Cleaning fluid must not creep under the foot of an octagonal lamp column and reach the bolt holes in the deck below. This part seals that joint.

- The column is 138 mm across flats, with 3 mm corner radii.
- Under it, on the same centre, lies a rigid octagonal shim 125 mm across flats. It carries all the bolt load and holds the gap at 1.5 mm.
- The seal lies outside the shim and should not stand out beyond the column before it is squeezed.
- Surroundings: direct UV-C at 254 nm, and disinfectant wiped on many times a day.
- No motion once bolted.
- 150 needed each year.

UV-C attacks many rubbers, so I choose black silicone, which also bears disinfectants. It is cut as one closed octagonal ring from 2 mm sheet, with no joint to leak.

The shim stops the squeeze at 1.5 mm, which is 25% of the thickness. That seals without crushing the ring, and the bolts stay tight because none of their load passes through rubber.

The outside follows the column: 138 mm across flats with 3 mm corners. The inside is 127 mm across, which leaves a 5.5 mm band and 1 mm of room round the shim. Rubber keeps its volume, so 5.5 × 2 / 1.5 gives a band 7.3 mm wide when squeezed. The inner gap takes 1 mm of that bulge; the rest can move outward.

The model, in CadQuery:

```python
"""Column gasket. Keeps cleaning fluid from the bolt holes, and shows as a dark line at the column's foot. It carries no load."""

import cadquery as cq

LAMPS = 8
COLUMN_AF = 138
COLUMN_T, COLUMN_BEND = 1.5, 1.5  # aluminium
SHIM_AF = 125
GASKET_T, GASKET_ROOM = 2, 1  # the gasket lies round the shim, which limits its squeeze to 25%, and has room to bulge


def octagon(af, corner):
    """One flat faces each lamp."""
    return (
        cq.Workplane("XY")
        .polygon(LAMPS, af, circumscribed=True)
        .extrude(GASKET_T)
        .edges("|Z")
        .fillet(corner)
    )


result = octagon(COLUMN_AF, COLUMN_BEND + COLUMN_T).cut(
    octagon(SHIM_AF + 2 * GASKET_ROOM, COLUMN_BEND)
)
```
